One corner of a wheeled steel cabinet needs a seat for a braked swivel castor, beside its levelling foot. Measure from the foot's M20 stem: the frame rail above runs lengthways from 25 mm inboard to 35 mm outboard, and the cabinet ends 37 mm outboard and 63 mm endward, with its corner cut off 15 x 15 mm. The castor swivels 14 mm inboard and 121 mm toward the cabinet's middle; it carries 250 kg with 42 mm of trail, and is held from below by four M8 x 12 screws on 52 x 62 mm, through its own 3 mm plate. When the station stands on its feet, the rail is 125 mm above the floor and the 112 mm high castor must hang free. Both hands are needed, 240 in all a year.

The castor's inner screws fall outside the rail, so the seat has to overhang it. I use a 10 mm S235 plate, 89 x 230 mm, laser-cut, tapped M8 and welded under the rail. Ten millimetres leaves the wheel 125 - 10 - 112 = 3 mm clear of the floor, and gives the screws 9 mm of thread without their ends touching the rail.

With the castor trailing inward, the wheel stands 31 mm beyond the rail's edge. Over the castor plate's 78 mm length that makes 2,450 N x 31 mm / (78 x 10² / 6) = 58 MPa, well below S235's yield.

A 22 mm hole passes the foot's stem. The outer end corner has the cabinet's 15 mm chamfer; the others are rounded 4 mm. The plate is flat and its holes go right through, so turning it over makes the other hand.

The part in FreeCAD (millimetres):

```python
"""Foot plate. The foot's end points to +y, and +x is outward; turned over, it serves the other hand. The origin is on the underside, 52 mm from the foot's stem toward the cabinet's middle."""

import FreeCAD as App
import Part
from FreeCAD import Vector


def corners(u, v):
    return [(su * u, sv * v) for su in (-1, 1) for sv in (-1, 1)]


def upright_edges(shape):
    return [e for e in shape.Edges if abs(e.CenterOfMass.z - FOOT_PLATE_T / 2) < 0.001]


def outer_end(edge):
    return edge.CenterOfMass.x > 0 and edge.CenterOfMass.y > 0


def rod(diameter, start, end, x, y):
    return Part.makeCylinder(diameter / 2, end - start, Vector(x, y, start))


LENGTH = 1680
POST_CHAMFER = 15
FOOT_X = 388
FOOT_Y = 777
CASTER_X = 374
FOOT_PLATE_T = 10
CASTER_Y = 656  # far enough from its foot for wheel and pedal to swivel all round
FOOT_PLATE_Y = 725
CASTER_HOLES = corners(26, 31)

end = LENGTH / 2 - FOOT_PLATE_Y
plate = Part.makeBox(37 + 52, 2 * end, FOOT_PLATE_T, Vector(-52, -end, 0))
plate = plate.makeFillet(4, [e for e in upright_edges(plate) if not outer_end(e)])
plate = plate.makeChamfer(POST_CHAMFER, [e for e in upright_edges(plate) if outer_end(e)])

holes = [rod(22, 0, FOOT_PLATE_T, 0, FOOT_Y - FOOT_PLATE_Y)]
holes += [rod(8, 0, FOOT_PLATE_T, CASTER_X - FOOT_X + x, CASTER_Y - FOOT_PLATE_Y + y) for x, y in CASTER_HOLES]
plate = plate.cut(Part.makeCompound(holes))

result = plate
Part.show(result)
```
